A quadcopter of 0.7 kg lands on four feet, one under each motor. The foot lies against the flat underside of the arm's end; heights are measured down from that face.

- The arm's end reaches 18.4 mm outward from the motor axis and is about 24 mm wide.
- Four M3 motor screws come from below, at 45° to the arm, on a 16 or 19 mm circle. Their heads are up to 5.7 mm across. They must clamp the motor through the foot and stay reachable with a key.
- Other screw heads on the frame hang 7.2 mm down and must not touch flat ground.
- Landings are on concrete, gravel and grass, sometimes hard.
- 20,000 a year are needed.

The foot must reach past 7.2 mm, so it is 8.6 mm high. It must also give on concrete, so it is TPU, injection moulded at this volume.

Its footprint follows the arm's end. The height gathers in one peak, inboard of the motor axis and between the two inner screw seats, where it blocks no key. A hollow from the arm side reaches 5.5 mm into the peak, so the peak yields on landing and has less bulk to sink in the mould. Inboard of the inner seats, on either side of the hollow's end, the TPU is still about 5 mm thick. It may sink there, which does a foot no harm, but these lumps set the cooling time.

Four radial slots, 3.4 mm wide, take the screws of either circle. The heads sit in recesses 6 mm wide on a 2 mm floor. That floor is a compromise: thin enough to limit creep under the screws, but still soft, so they need threadlocker and 2 mm more length.

The parting is at the flat face, with the slots' pins and the peak's hollow in the core.

The part in CadQuery (millimetres):

```python
"""Motor skid, modelled upside down: z = 0 is the face against the arm and +z runs down from it; the origin is on the motor axis, +x toward the arm's tip."""

import math
import cadquery as cq


class Hub(tuple):
    """A circle (x, y, r) that the outline wraps round."""


DRAFT = 1
SKID_H = 8.6
M3_CLEAR = 3.2
PLAY = 0.2  # added to the slots' width round a screw
MOTOR_CIRCLES = (16, 19)  # 22xx and 23xx motors: four M3 on a circle of 16 or 19
PAD_EDGE = [Hub((11.6, 0, 6.8)), (7.4, 11, 5), (0, 9.4, 16), (-7.8, 12.5, 4.5)]
SKID_FLOOR, SKID_SEAT_D = 2, 6
SKID_HOLLOW = [(0, -6.5, 12, 3), (3, -6.5, 9, 2.4), (5.5, -6.3, 3, 1.8)]  # height, middle, length, width: cores out the peak, which then gives in a landing
SKID_EDGE = [*PAD_EDGE, (-14.8, 7, 4), (-16, 0, 20)]
SKID_LEVELS = [  # height and contour: seat, rim, deck, ramp, shoulder, peak
    (0, SKID_EDGE),
    (1.5, [Hub((11.1, 0, 6.8)), *SKID_EDGE[1:]]),
    (3.4, [Hub((9.6, 0, 5)), (8.2, 9.2, 3), (0.5, 7, 10), (-7.6, 9, 4), (-14.9, 6, 3), (-15.9, 0, 20)]),
    (3.6, [(3.4, 0, 20), (2.8, 5.2, 1.5), (-1.5, 6.3, 10), (-7.6, 8.6, 4), (-14.8, 5.8, 3), (-15.8, 0, 20)]),
    (4.6, [(1.8, 0, 16), (1.2, 4.3, 1.4), (-2.2, 5.2, 8), (-7.5, 7, 3.5), (-14.3, 4.9, 2.5), (-15.1, 0, 16)]),
    (SKID_H, [(-4.8, 0, 1), (-5.1, 0.8, 0.8), (-5.8, 1.2, 0.8), (-6.7, 1.3, 0.8), (-7.5, 0.8, 0.8), (-7.8, 0, 1)]),
]


def flipped(node):
    """A corner or hub on the other side of the x axis."""
    x, y, r = node
    return type(node)((x, -y, r))


def whole(half):
    """The closed, symmetric outline of a left half that runs from front to rear."""
    return half + [flipped(node) for node in reversed(half) if node[1]]


def outline(nodes, height):
    """The wire round counter-clockwise nodes: straight runs, tangent to each hub and rounded at each corner."""
    centres = [cq.Vector(x, y, height) for x, y, _ in nodes]
    wraps = [node[2] if isinstance(node, Hub) else 0 for node in nodes]
    ways = []
    for i in range(len(nodes)):
        span = centres[i] - centres[i - 1]
        angle = math.atan2(span.y, span.x) - math.asin((wraps[i] - wraps[i - 1]) / span.Length)
        ways.append(cq.Vector(math.cos(angle), math.sin(angle), 0))
    bends = []
    for node, centre, wrap, come, go in zip(nodes, centres, wraps, ways, ways[1:] + ways[:1]):
        if wrap:
            ends = [centre + cq.Vector(way.y, -way.x, 0) * wrap for way in (come, go)]
        else:
            trim = node[2] * math.tan(come.getAngle(go) / 2)
            ends = [centre - come * trim, centre + go * trim]
        bends.append((*ends, come))
    edges = []
    for (_, last, _), (start, end, come) in zip(bends[-1:] + bends, bends):
        assert (start - last).dot(come) > 0, f"the radii near {start} overlap"
        edges.append(cq.Edge.makeLine(last, start))
        if (end - start).Length > 1e-6:
            edges.append(cq.Edge.makeTangentArc(start, come, end))
    return cq.Wire.assembleEdges(edges)


def skid_slots(width, height=0):
    """Four radial slots that lie over the arm's motor holes."""
    return (
        cq.Workplane("XY", origin=(0, 0, height))
        .polarArray(sum(MOTOR_CIRCLES) / 4, 45, 360, 4)
        .slot2D((MOTOR_CIRCLES[1] - MOTOR_CIRCLES[0]) / 2 + width, width)
    )


def skid_hollow():
    slots = [
        cq.Workplane("XY", origin=(middle, 0, height)).slot2D(length, width).val()
        for height, middle, length, width in SKID_HOLLOW
    ]
    return cq.Workplane(obj=cq.Solid.makeLoft(slots, True))


levels = [outline(whole(contour), height) for height, contour in SKID_LEVELS]
skid = (
    cq.Workplane(obj=cq.Solid.makeLoft(levels, True))
    .cut(skid_slots(M3_CLEAR + PLAY).extrude(SKID_FLOOR))
    .cut(skid_slots(SKID_SEAT_D, SKID_FLOOR).extrude(SKID_H, taper=-DRAFT))
    .cut(skid_hollow())
)

result = skid
```
